Above the single rear wheel of a walk-behind glass lifter, a plate must carry the steering bearing housing between the chassis sides. Measured from the steering axis, the sides' inner faces lie 266 mm to left and right, the front edge of a supporting cross plate lies 200 mm ahead, and a ballast block starts 180 mm behind. The housing has a 105 mm body that passes upwards through the plate, and a 158 mm flange below it with four M10 threads on a 132 mm circle, at 45° to the direction of travel. The wheel pushes up with as much as 14 kN, with shocks over sills; steering stops and the legs of a control box are welded on top. The machine works on wet, dusty sites, and 150 plates are needed a year.

The wheel's force has to spread from a small flange to the chassis sides, so this is a thick plain plate, laser-cut from S355 and welded to both sides and the cross plate. It measures 532 × 380 mm and fills the space between its neighbours.

Treated as a beam across the sides, it sees 14 kN × 0.532 m / 4 = 1.86 kN m. Beside the housing hole, 274 mm of width is left. At 20 mm thick that gives about 100 MPa. At 10 mm it would be four times as much, about 400 MPa, which is beyond the yield of 355 MPa even without sills.

The flange bears from below, so the wheel's upward push goes straight into the plate and not through the screws. They clamp the flange, and hold it up against the plate when a side push on the wheel, in a turn or against a sill, tries to tip it. The central hole is 105.5 mm, which locates the housing with 0.5 mm of play. Four 11 mm holes pass the M10 screws from above, where a tool can reach them.

CAD program (CadQuery, mm):

```python
"""Deck."""

import cadquery as cq

WALL = 20
CLEARANCE = {3: 3.4, 4: 4.5, 5: 5.5, 6: 6.6, 8: 9, 10: 11, 12: 13.5}
HALF = 286
INSIDE = HALF - WALL
WELL = 1750
TAIL = 2130
KINGPIN_Y = 1950
HOUSING = 105
HOUSING_SCREWS = 132

result = (
    cq.Workplane("XY")
    .moveTo(0, (WELL + TAIL) / 2 - KINGPIN_Y)
    .rect(2 * INSIDE, TAIL - WELL)
    .moveTo(0, 0)
    .circle((HOUSING + 0.5) / 2)
    .polarArray(HOUSING_SCREWS / 2, 45, 360, 4)
    .circle(CLEARANCE[10] / 2)
    .extrude(WALL)
)
```
